We need the middle piece of a robot's forearm, which joins the roll drive behind it to the wrist fork ahead. Measure x forward from the elbow axis, and y left and z up from the roll axis.

The drive's flange ends at x 101 with M6 threads at (±39, ±39) and a spigot Ø74 that reaches x 116. The fork starts at x 430, takes M5 at y ±44, z ±40, and is located by 4 mm pins at y ±52. A lid 124 by 48 mm closes an access opening below; its middle lies at x 180, z −52, it rises 2.5° toward the front and takes M3 at ±55 and ±18. Users fix a bracket on top at z 54 with M4 at x 190, y ±10; it also rests on a pad at x 378 to 392.

The cable bundle, about 17 mm thick, lies inside in a coil with a centre line of up to 31 mm radius and twists ±200°. The elbow drive gives 204 N m at peak, the roll drive 96. Indoor use, 500 a year.

Bending and twist together ask for a closed tube, and the moving coil asks for a smooth, wide room. I sand cast the piece in A356 on one core and mill it from six sides.

The section is an octagon, 110 mm across at the rear, 90 at the neck and wider again at the fork. The walls are about 6 mm. At the neck the room is still 78 mm across. The coil can brush the wall there, so the inside must be smooth.

The rear screws must go in from outside, because the drive's threads face forward. Each sits on a flange 7 mm thick at the end of a long scoop in a corner of the octagon, which also lets the key in. At 204 N m, two of these M6 screws share at most 204 / 0.078 = 2.6 kN. The spigot centres the rear joint and the two pins the front one. The window under the lid is 96 by 30 mm, enough to reach the coil.

The two M4 holes for the user's bracket are blind. The room's roof there lies at z 45, so holes down to z 41 would open into the room, and a long screw would cut into the cables. I tap them 4.6 mm and drill them 6.4 mm deep from the pad, which leaves 1.6 mm of the 8.6 mm wall under the drill's point.

The model, in CadQuery:

```python
"""Forearm extension."""

import math
import cadquery as cq

DRAFT = 1.2
LEAN = math.tan(math.radians(DRAFT))
LEAD = 0.5  # lead-in chamfer
DRILL_POINT = 140
PITCH = {3: 0.5, 4: 0.7, 5: 0.8}
CLEAR = {6: 6.6}
EXTENSION_BACK = 101
EXTENSION_FLANGE = 108
FORK_BACK = 430
J4_SPIGOT = 74


def four(a, b):
    return [(a, b), (-a, b), (-a, -b), (a, -b)]


J4_BOLTS, FORK_BOLTS = four(39, 39), four(44, 40)
FOREARM_ROWS = [(EXTENSION_BACK - 5, 55, -55, 55, 14, (22, 22)), (138, 54, -54, 54, 18, (23, 23)), (180, 52, -52, 52, 24, (24, 24)),
                (222, 49.5, -49.5, 49.5, 30, (25, 25)), (264, 47, -47, 47, 36, (25, 25)), (306, 45, -45, 45, 39, (25, 25)),
                (348, 45, -46, 45, 39, (25, 25)), (391, 51, -51, 50, 30, (24, 24)), (FORK_BACK + 5, 58.5, -56.5, 56.5, 8, (18, 18))]  # x, half width, bottom, top, corner radius, chamfers below and above
FOREARM_ROOM = [(EXTENSION_FLANGE + 6, 48, -46, 48, 8, (39, 39)), (222, 44, -41, 44, 10, (31, 31)), (306, 39, -39, 39, 28, (23, 23)),
                (350, 39, -39, 39, 28, (23, 23)), (FORK_BACK + 9, 47, -49, 49, 20, (24, 24))]
SCOOP, SCOOP_R, SCOOP_END = 31, 8, 300  # the four long scoops for the bolts
FOREARM_PADS = [(180, 200, 17), (378, 392, 7)]  # on top, for the user's bracket: from, to, half width
BELLY_TILT = 2.5
BELLY_LEVEL, BELLY_AT = 60, (178, 0)
FOREARM_LID_SCREWS = four(55, 18)
FORK_DOWELS = [(-52, 0), (52, 0)]


def rounded(path, *points):
    """The outline of an anticlockwise polygon whose corners (a, b, r) are rounded."""
    for i, (a, b, r) in enumerate(points):
        before, after = points[i - 1], points[(i + 1) % len(points)]
        corner = cq.Vector(a, b)
        u = cq.Vector(before[0] - a, before[1] - b).normalized()
        v = cq.Vector(after[0] - a, after[1] - b).normalized()
        sine = u.cross(v).Length
        reach = r * (1 + u.dot(v)) / sine if r else 0
        start = corner + u * reach
        path = path.lineTo(start.x, start.y) if i else path.moveTo(start.x, start.y)
        if r:
            middle = corner + (u + v) * (r / sine) - (u + v).normalized() * r
            end = corner + v * reach
            path = path.threePointArc((middle.x, middle.y), (end.x, end.y))
    return path.close()


def drafted(a0, a1, b0, b1, r, half):
    """A body across a link, drafted both ways from the parting at y = 0."""
    wires = []
    for y, g in ((-half, 0), (0, half * LEAN), (half, 0)):
        wires.append(rounded(
            cq.Workplane("XZ", origin=(0, y, 0)),
            (a1 + g, b0 - g, r + g), (a1 + g, b1 + g, r + g), (a0 - g, b1 + g, r + g), (a0 - g, b0 - g, r + g),
        ).val())
    return cq.Workplane(obj=cq.Solid.makeLoft(wires, True))


def section(x, half, low, high, r, chamfers):
    """A link's section, symmetric about the parting and drafted from it: an octagon with chamfers below and above."""
    below, above = chamfers
    flank = [(half - below, low, r), (half, low + below, r), (half, high - above, r), (half - above, high, r)]
    return rounded(
        cq.Workplane("YZ", origin=(x, 0, 0)),
        (0, low - 1.2 * LEAN * flank[0][0], 0), *flank,
        (0, high + 1.2 * LEAN * flank[-1][0], 0), *[(-a, b, r) for a, b, r in flank[::-1]],
    ).val()


def lofted(rows, ruled=False):
    return cq.Workplane(obj=cq.Solid.makeLoft([section(*row) for row in rows], ruled))


def drilled(places, d, depth, drill, drill_depth):
    """Holes of one diameter over a deeper, pointed drill hole, at the places on a workplane."""
    tip = drill_depth + drill / 2 / math.tan(math.radians(DRILL_POINT / 2))
    hole = (
        cq.Workplane("XZ")
        .polyline([(0, -tip), (drill / 2, -drill_depth), (drill / 2, -depth), (d / 2, -depth), (d / 2, 0.5), (0, 0.5)])
        .close()
        .revolve(360, (0, 0, 0), (0, 1, 0))
        .val()
    )
    return places.eachpoint(lambda loc: hole.moved(loc), True)


def tapped(places, d, depth):
    return drilled(places, d, depth, d - PITCH[d], depth + 2.5 * PITCH[d])


# the skin, between the rear face and the front face
extension = lofted(FOREARM_ROWS).intersect(
    cq.Workplane("XY", origin=(EXTENSION_BACK, 0, 0))
    .box(FORK_BACK - EXTENSION_BACK, 200, 200, centered=(False, True, True))
)

scoop = (
    rounded(
        cq.Workplane("YZ", origin=(EXTENSION_BACK, 0, 0)),
        (SCOOP, SCOOP, SCOOP_R), (70, SCOOP - 1.5, 1), (70, 70, 1), (SCOOP, 70, 1),
    )
    .extrude(SCOOP_END - EXTENSION_BACK)
    .cut(drafted(EXTENSION_BACK - 9, EXTENSION_FLANGE + 1.5, -80, 80, 1, 75))
)
extension = (
    extension.cut(scoop)
    .cut(scoop.mirror("XY"))
    .cut(scoop.mirror("XZ"))
    .cut(scoop.rotate((0, 0, 0), (1, 0, 0), 180))
)

belly_pad = drafted(BELLY_AT[0] - 63, BELLY_AT[0] + 63, -BELLY_LEVEL - 2, -BELLY_LEVEL + 12, 1, 25)
extension = extension.union(belly_pad.rotate((0, 0, 0), (0, 1, 0), -BELLY_TILT))
for start, stop, half in FOREARM_PADS:
    extension = extension.union(drafted(start, stop, 44, 53.5, 2, half))

# the room
extension = extension.cut(lofted(FOREARM_ROOM, ruled=True))

# spigot of the J4 flange
r = J4_SPIGOT / 2
spigot = (
    cq.Workplane("XY")
    .polyline([
        (EXTENSION_BACK, 0), (EXTENSION_FLANGE + 8, 0), (EXTENSION_FLANGE + 8, r),
        (EXTENSION_BACK + LEAD, r), (EXTENSION_BACK, r + LEAD),
    ])
    .close()
    .revolve(360, (0, 0, 0), (1, 0, 0))
)
extension = extension.cut(spigot)

# bolts and bolt seats
bolts = (
    cq.Workplane("YZ", origin=(EXTENSION_BACK, 0, 0))
    .pushPoints(J4_BOLTS)
    .circle(CLEAR[6] / 2)
    .extrude(EXTENSION_FLANGE - EXTENSION_BACK + 4)
)
extension = extension.cut(bolts)
bolt_seat = cq.Workplane("XY").box(12, 24, 32, centered=(False, True, True)).edges("|Y").fillet(3.2)
for y in (-SCOOP - 14, SCOOP + 14):
    for z in (-46.5, 46.5):
        extension = extension.cut(bolt_seat.translate((EXTENSION_FLANGE, y, z)))

# fork bolts and dowels
front = cq.Workplane("YZ", origin=(FORK_BACK, 0, 0))
extension = extension.cut(tapped(front.pushPoints(FORK_BOLTS), 5, 9.5))
extension = extension.cut(drilled(front.pushPoints(FORK_DOWELS), 4, 6, 3.8, 7))

# lid seat, window and lid screws
tilt = math.radians(BELLY_TILT)
belly = cq.Plane((0, 0, 0), (math.cos(tilt), 0, math.sin(tilt)), (math.sin(tilt), 0, -math.cos(tilt)))
lid = cq.Plane(belly.toWorldCoords((*BELLY_AT, BELLY_LEVEL)), belly.xDir, belly.zDir)
lid_seat = cq.Workplane(lid).placeSketch(cq.Sketch().rect(136, 60).vertices().fillet(11)).extrude(7)
window = cq.Workplane(lid).placeSketch(cq.Sketch().rect(96, 30).vertices().fillet(6)).extrude(-18)
extension = extension.cut(lid_seat).cut(window)
extension = extension.cut(tapped(cq.Workplane(lid).pushPoints(FOREARM_LID_SCREWS), 3, 7))

# user's bracket
bracket = cq.Workplane("XY", origin=(0, 0, 54)).pushPoints([(190, -10), (190, 10)])
extension = extension.cut(tapped(bracket, 4, 5))  # blind: the room's roof lies at z 45

result = extension
```
